- Number: 4,000 a year, for a spoke tension meter used in workshops.
- Job: hold an M4 finger screw that supports one end of the main spring.
- Datum: back face of the 3 mm aluminium frame plate. The plate has a 4 mm hole, countersunk at 90° to 5 mm on its front.
- The screw's axis is parallel to the plate, 22.1 mm behind it, and crosses the axis of the hole. Its direction must stay fixed.
- The spring pushes along the screw with up to 33 N.
- The underside of the screw's head is normally 9.0 mm from the hole's axis and must be able to come 4.9 mm closer.
- The pivot screw's head, 26.9 mm behind the plate, must remain the rearmost point.

A round post, cross-tapped near its end, puts the thread where the spring needs it. The screw's head must come within 4.1 mm of the axis, so the post can be 8 mm across. That gives the M4 thread two diameters of length and leaves 2 mm of metal on each side of the hole. The post is 26.6 mm long and ends just short of the pivot screw's head.

It is turned from 304 stainless, which resists sweat and can be riveted. The 4.03 mm tail is knurled and pressed into the 4 mm hole so that it cannot turn. A pin through the thread aims it during pressing. The tail is then spun into the countersink, with a head 0.5 mm proud.

The load's moment at the plate is 33 N x 22.1 mm = 0.73 N m. Even without help from the shoulder, that is about 113 MPa in the tail.

CAD program (FreeCAD, mm):

```python
"""Adjuster stud."""

import math
import FreeCAD as App
import Part
from FreeCAD import Vector

PLATE_T = 3
PLATE_GAP = 2
EDGE = 0.3  # chamfer on turned pieces
TAIL_HOLE = 4
PRESS = 0.03
STUD_HEAD_D = 5
STUD_HEAD_H, STUD_TAIL_D = 0.5, TAIL_HOLE + PRESS
STUD_D = 8
GROOVE_D = 6
STUD_R, STUD_ANGLE = 37.5, 129.3
WIRE_D = 2
FIXED_LEG = 52
COIL_R = 7.5
COIL_PITCH = 2.3
WHOLE_TURNS = 6
LEVER_LEG = STUD_ANGLE - math.degrees(math.asin((COIL_R + (WIRE_D + GROOVE_D) / 2) / STUD_R))
COIL_ANGLE = 360 * WHOLE_TURNS + 180 + FIXED_LEG - LEVER_LEG
COIL_L = COIL_PITCH * COIL_ANGLE / 360
GROOVE_Z = 2.5  # the lever's leg, behind the lever
CROSS_Z = PLATE_GAP + PLATE_T + GROOVE_Z + COIL_L  # the fixed leg, behind the body
ADJUSTER_L = CROSS_Z + 4.5  # it ends short of the pivot screw's head
CAL_THREAD = 4


def stud_tail(riveted):
    """A stud's knurled tail above z = 0: straight as turned, or with the same metal spun into the countersink and a head."""
    depth, spread = (STUD_HEAD_D - STUD_TAIL_D) / 2, STUD_HEAD_D / STUD_TAIL_D
    proud = depth * ((spread ** 2 + spread + 1) / 3 - 1) + STUD_HEAD_H * spread ** 2
    if not riveted:
        return Part.makeCylinder(STUD_TAIL_D / 2, PLATE_T + proud)
    profile = Part.makePolygon([
        Vector(0, 0, 0),
        Vector(STUD_TAIL_D / 2, 0, 0),
        Vector(STUD_TAIL_D / 2, 0, PLATE_T - depth),
        Vector(STUD_HEAD_D / 2, 0, PLATE_T),
        Vector(STUD_HEAD_D / 2, 0, PLATE_T + STUD_HEAD_H),
        Vector(0, 0, PLATE_T + STUD_HEAD_H),
        Vector(0, 0, 0),
    ])
    return Part.Face(profile).revolve(Vector(0, 0, 0), Vector(0, 0, 1), 360)


riveted = True

cross_hole = Part.makeCylinder(
    CAL_THREAD / 2, 2 * STUD_D, Vector(-STUD_D, 0, -CROSS_Z), Vector(1, 0, 0)
)

stud = Part.makeCylinder(STUD_D / 2, ADJUSTER_L, Vector(0, 0, -ADJUSTER_L))
end_edges = [e for e in stud.Edges if e.BoundBox.ZMax < -ADJUSTER_L / 2]
stud = stud.makeChamfer(EDGE, end_edges)

result = stud.fuse(stud_tail(riveted)).cut(cross_hole).removeSplitter()
Part.show(result)
```
